Eighty of these are needed a year: the bar at the foot of a drone's leg, which must also act as the landing spring. From the bar's midpoint, two leg plates hold it in 10.2 mm holes, with their outer faces 31 mm to either side. A slit collar clamped on the bar against each outer face, with a peg in the plate, keeps the bar from sliding and turning. A rubber foot with a 10.1 mm bore goes on each end and meets the ground 7 mm short of that end. The feet must stand at least 350 mm apart. A touchdown on hard ground pushes each foot up with 80 N, and the leg plates' lower edges must not touch, although they are only 11 mm above the floor.

The holes and feet call for a 10 mm round bar, so wall, length and alloy decide how it springs. I use 7075-T6 tube with 1 mm wall, sawn to 400 mm. The feet then meet the ground 386 mm apart.

From the plate's outer face to the foot is 162 mm. The moment is 80 x 162 = 13 N m, and over a section modulus of 58 mm³ it gives 224 MPa. That is under half of the alloy's yield.

Counting the bend between the plates as well, each end rises about 8.6 mm, within the 11 mm available. A 0.5 mm wall has 58% of the stiffness: for the same landing energy it would rise 8.6 / √0.58 = 11.3 mm and let the plates strike. The tube has no cross holes, so nothing weakens it at the plates.

The part in OpenSCAD (millimetres):

```openscad
// Skid. The tube runs along x from one end at the origin; the bar's midpoint lies at x = 200.

$fn = 96;

TUBE_WALL = 1;
SKID_D = 10;
SKID_L = 400;

eps = 0.01;

module tube(length, d) {
    rotate([90, 0, 90])
        difference() {
            cylinder(d = d, h = length);
            translate([0, 0, -eps])
                cylinder(d = d - 2 * TUBE_WALL, h = length + 2 * eps);
        }
}

tube(SKID_L, SKID_D);
```
